This shelf closes the top of a washing drone's frame at the rear and carries the power electronics. x is measured from the centreline, y rearward from the craft's centre, in mm.

- It rests on an end block (y 255 to 300) and two rails (x ±155 to ±185). Frame bolts: M6 at (±170, 200) and (±170, 224), M4 at (±56, 280).
- It carries a 0.4 kg power board on M3 at (±36, 307) and (±36, 335), a battery socket on M4 at (±38, 271), and the posts of a 0.4 kg cover on M4 at (±143, 165) and (±72, 364).
- The battery drops past it: x ±122, y 150 to 252, with ribs out to ±138 at y 187 to 215.
- Cable grommets stand on the rails at x ±159 to ±181, y 158 to 188.
- Leads pass down at (±113, 274) and (±122, 336) through grommets for 20 mm holes.
- The cover's inside ends at y 380.
- Wet surroundings; 300 a year.

Everything here sits on one level, so a flat sheet does the job. I cut it by laser from 2 mm 6061-T6 and anodise it. No tool is needed for 300 a year, and every hole comes from the same cut.

The sheet overhangs the block by 72 mm, to y 372. The board's 4 N acts only 21 mm beyond the block, and the cover's 2 N on the rear posts 64 mm beyond it, so even a 10 g jolt gives about 13 MPa.

The front edge follows the battery. It stays 3 mm behind the pack and steps out to x ±150, which leaves 12 mm beside the ribs. Two ears reach forward to the front cover posts. They pass between the battery's ribs and the rail grommets, and with 12 mm kept free beside the ribs each hangs on a neck only 6 mm wide. That is enough for a light cover, but nobody should lift the craft by it. If it has to bear more, a step out to only x ±142 makes the neck 14 mm wide and still clears the ribs by 4 mm.

The inside corners are rounded, 2 to 3 mm around the ears.

The model, in FreeCAD:

```python
"""Rear deck."""

import math
import FreeCAD as App
import Part
from FreeCAD import Vector

SIDES = (1, -1)
CLEAR = {3: 3.4, 4: 4.5, 5: 5.5, 6: 6.6}
RAIL_X = 170
RAIL_W = 30
RAIL_OUT = RAIL_X + RAIL_W / 2
RAIL_BOLTS = (200, 224)  # y of the M6 frame bolts
BLOCK_IN = 255
DECK_T = 2
DECK_SCREW, DECK_EDGE = (56, 280), 189
DECK_SHOULDER = (RAIL_OUT, 280, 4)
REAR_DECK_TIP = (126, 372, 6)
CORNER_PORT = (113, 274)
CENTRE_DECK_PORT = (122, 336)
REAR_POSTS = [(143, 165, 70), (72, 364, 10)]
BATTERY_SOCKET_Y = 271
BATTERY_SOCKET_SCREW = 38
POWER_BOARD_Y = (321, 328)
POWER_HOLES = (36, 14)


def outline(points):
    """A face through (u, v, corner radius)."""
    spots = [Vector(p[0], p[1], 0) for p in points]
    bends = []
    for k, spot in enumerate(spots):
        a = (spot - spots[k - 1]).normalize()
        b = (spots[(k + 1) % len(spots)] - spot).normalize()
        turn = math.atan2(a.cross(b).z, a.dot(b))
        radius = points[k][2]
        run = radius * math.tan(abs(turn) / 2)
        middle = spot + (b - a).normalize() * (radius / math.cos(turn / 2) - radius)
        bends.append((spot - a * run, middle, spot + b * run))
    edges = []
    for (start, middle, end), after in zip(bends, bends[1:] + bends[:1]):
        edges.append(Part.Arc(start, middle, end).toShape())
        if (after[0] - end).Length > 1e-6:
            edges.append(Part.LineSegment(end, after[0]).toShape())
    return Part.Face(Part.Wire(edges))


def mirrored(points):
    return [(-p[0], *p[1:]) for p in reversed(points)]


def both(points):
    """The left half of an outline, completed by the right."""
    return [*points, *mirrored(points)]


def deck_sketch(inner, tip, board_y, holes):
    """The sheet with all its holes; inner is the left half of its front edge, tip its rear left corner."""
    sheet = outline(both([*inner, DECK_SHOULDER, tip]))
    shared = [(RAIL_X, y, CLEAR[6]) for y in RAIL_BOLTS]
    shared += [(*DECK_SCREW, CLEAR[4]), (*CORNER_PORT, 20), (*CENTRE_DECK_PORT, 20)]
    shared += [(POWER_HOLES[0], board_y + s * POWER_HOLES[1], CLEAR[3]) for s in SIDES]
    discs = []
    for x, y, d in [(s * x, y, d) for s in SIDES for x, y, d in shared] + holes:
        circle = Part.makeCircle(d / 2, Vector(x, y, 0))
        discs.append(Part.Face(Part.Wire([circle])))
    return sheet.cut(discs).Faces[0]


holes = [(s * x, y, CLEAR[4]) for s in SIDES for x, y, _ in REAR_POSTS]
holes += [(s * BATTERY_SOCKET_SCREW, BATTERY_SOCKET_Y, CLEAR[4]) for s in SIDES]
inner = [
    (127, BLOCK_IN, 3),
    (127, 218, 3),
    (150, 218, 3),
    (150, 184, 3),
    (132, 184, 3),
    (132, 156, 4),
    (156, 156, 4),
    (156, DECK_EDGE, 2),
    (RAIL_OUT, DECK_EDGE, 3),
]
deck = deck_sketch(inner, REAR_DECK_TIP, POWER_BOARD_Y[0], holes).extrude(Vector(0, 0, DECK_T))

result = deck
Part.show(result)
```
